- Final wheel and shaft of a robot servo; it turns the joint and the position sensor. z runs along its axis, toward the joint.
- Driven by an 8-tooth, module 0.6 pinion in glass-filled nylon: 25° stub teeth, shift +0.25, 9.9 mm away, z = 5.6 to 11.75.
- Below that pinion, in one piece with it: a 35-tooth wheel, 14.5 mm across, z = 2.45 to 5.6. It turns close beside this gear's stem.
- Upper brass bush: 7 mm bore, z = 10.7 to 13.75, with a 9.6 mm collar up to 12.3.
- Lower brass bush: 4.2 mm bore, z = -1.1 to 2.2.
- Sensor rotor: 4 mm D-shaped hole, flat 1.5 mm from the axis, z = -1.3 to -3.3.
- Output disc: socket from z = 13.8 to 16.5, for a 12-pitch spline, 6.9 / 5.7 mm, two teeth merged as a key on the same side as the sensor's flat. The socket is 0.03 mm tight on each flank. A 2.6 mm screw enters 7 mm from above.
- 0.45 N m in held poses, 1.18 N m at stall, either way. 60,000 needed yearly.

Sensor and joint must turn together, so wheel, both journals, spline and sensor key are one moulding. PPS-GF40 runs against the nylon pinion and keeps its size in damp air, which suits the journals.

The 9.9 mm centre gives 25 teeth. They are 5.9 mm wide: the 60 N of a held pose puts 38 MPa on their roots, and stall about 100 MPa.

The journals have 0.06 mm play. The upper bush's collar reaches into a 10 mm recess in the wheel, which saves length. A shoulder 0.1 mm above the lower bush keeps that bush in place.

The spline's root is the narrowest part of the torque path. At stall, 5.7 mm less the 2.2 mm screw hole sees about 33 MPa in shear.

The D-shaped end is 0.015 mm oversize on its radius, a light press that removes play at the sensor. A ring-shaped core and a hole up the stem keep thick sections from sinking.

The model, in CadQuery:

```python
"""Output gear."""

import math
import cadquery as cq

DRAFT, LEAD_IN = 1, 0.3  # degrees of draft, of which the stem and its hole take 0.6, the other walls none; the chamfer that guides a part home
BIG_PILOT_D = 2.2
CASE_TOP = 13.5
CASE_WALL = 1.2
HORN_FACE = 17.5
HORN_T = 3.7
HORN_WEB = 1
DECK_UNDER = -1.2
POT_H = 2.1
POT_FLAT = 1.5
SHAFT_D, STEM_D, KEY_SHAFT_D, SHAFT_PLAY = 7, 4.2, 4, 0.06  # the output shaft's two journals, and its end in the potentiometer
SPLINE_D = 6.9
SPLINE_ROOT_D = 5.7
SPLINE_TEETH = 12
STAGES = [(0.3, 8, 38, 0, 0.8), (0.3, 10, 41, 1.05, 2.2), (0.4, 8, 35, 2.45, 5.6), (0.6, 8, 25, 5.85, 11.75)]
PRESSURE_ANGLE, ADDENDUM, DEDENDUM, SHIFT, BACKLASH = 25, 0.9, 1.1, 0.25, 0.1  # degrees, and modules
END_PLAY = 0.1
OUTPUT_BUSH = (SHAFT_D, 8.6, 9.6, 1.6, 3.05)
BUSH_UNDER, STEM_BUSH_TOP = CASE_TOP - CASE_WALL - OUTPUT_BUSH[3], STAGES[1][4]


def level(z):
    return cq.Workplane("XY", origin=(0, 0, z))


def polar(radius, angle):
    return radius * math.cos(math.radians(angle)), radius * math.sin(math.radians(angle))


def cone(d, z0, z1, taper):
    """A round post, d across at z0, that narrows towards z1."""
    height = abs(z1 - z0)
    end_r = d / 2 - height * math.tan(math.radians(taper))
    direction = cq.Vector(0, 0, math.copysign(1, z1 - z0))
    return cq.Workplane(obj=cq.Solid.makeCone(d / 2, end_r, height, cq.Vector(0, 0, z0), direction))


def tip_radius(module, teeth, shift):
    return module * (teeth / 2 + shift + ADDENDUM)


def involute(plane, module, teeth, shift):
    """The outline of a spur gear with a tooth on +x."""
    alpha, pitch_r = math.radians(PRESSURE_ANGLE), module * teeth / 2
    base, root = pitch_r * math.cos(alpha), pitch_r + module * (shift - DEDENDUM)
    tip = tip_radius(module, teeth, shift)
    half = (math.pi / 2 + 2 * shift * math.tan(alpha) - BACKLASH / 2) / teeth + math.tan(alpha) - alpha

    def flank(r, tooth, side):
        roll = math.acos(min(base / r, 1))
        return polar(r, 360 * tooth / teeth + side * math.degrees(half - math.tan(roll) + roll))

    start = max(base, root + 0.35 * module)
    middle = (start + tip) / 2
    outline = plane.moveTo(*flank(start, 0, -1))
    for k in range(teeth):
        outline = (
            outline.threePointArc(flank(middle, k, -1), flank(tip, k, -1))
            .lineTo(*flank(tip, k, 1))
            .threePointArc(flank(middle, k, 1), flank(start, k, 1))
            .threePointArc(polar(root, 360 * (k + 0.5) / teeth), flank(start, k + 1, -1))
        )
    return outline.close()


def spline_outline(plane):
    """Two teeth on +x are joined into a master tooth, so that the horn goes on in one place only."""
    pitch = 360 / SPLINE_TEETH
    tooth = [(SPLINE_ROOT_D, -pitch / 3), (SPLINE_D, -0.15 * pitch), (SPLINE_D, 0.15 * pitch), (SPLINE_ROOT_D, pitch / 3)]
    points = [polar(d / 2, pitch * (k + 0.5) + turn) for k in range(SPLINE_TEETH) for d, turn in tooth]
    return plane.polyline(points[1:-1]).close()


def pot_key(plane, grip=0):
    r, flat = KEY_SHAFT_D / 2 + grip, POT_FLAT + grip
    y = math.sqrt(r**2 - flat**2)
    return plane.moveTo(flat, y).threePointArc((-r, 0), (flat, -y)).close()


module, _, wheel, under, top = STAGES[3]
tip, recess, shoulder, key_end = HORN_FACE - HORN_WEB, BUSH_UNDER - END_PLAY, STEM_BUSH_TOP + END_PLAY, DECK_UNDER - POT_H

gear = involute(level(under), module, wheel, -SHIFT).extrude(top - under)
gear = gear.cut(level(under).circle(4.7).circle(3).extrude(2.4))  # cored to an even wall
gear = gear.cut(level(recess).circle(OUTPUT_BUSH[2] / 2 + 0.2).extrude(top - recess))  # the bush's collar reaches into the wheel

gear = gear.union(cone(STEM_D + 0.8, under, shoulder, DRAFT * 0.6))
gear = gear.union(level(DECK_UNDER + 0.4).circle((STEM_D - SHAFT_PLAY) / 2).extrude(shoulder - DECK_UNDER - 0.4))
gear = gear.union(pot_key(level(key_end), 0.015).extrude(POT_H + 0.4))  # a light press in the potentiometer's rotor
lead_in = pot_key(level(key_end), 0.015).workplane(offset=-LEAD_IN)
gear = gear.union(pot_key(lead_in, 0.015 - LEAD_IN * math.tan(math.radians(20))).loft(ruled=True))
gear = gear.cut(cone(1.6, key_end - LEAD_IN, under - 0.3, DRAFT * 0.6))

gear = gear.union(level(recess).circle((SHAFT_D - SHAFT_PLAY) / 2).extrude(HORN_FACE - HORN_T - recess))
gear = gear.union(spline_outline(level(HORN_FACE - HORN_T)).extrude(HORN_T - HORN_WEB))
gear = gear.cut(level(tip - 8).circle(BIG_PILOT_D / 2).extrude(8))

result = gear
```
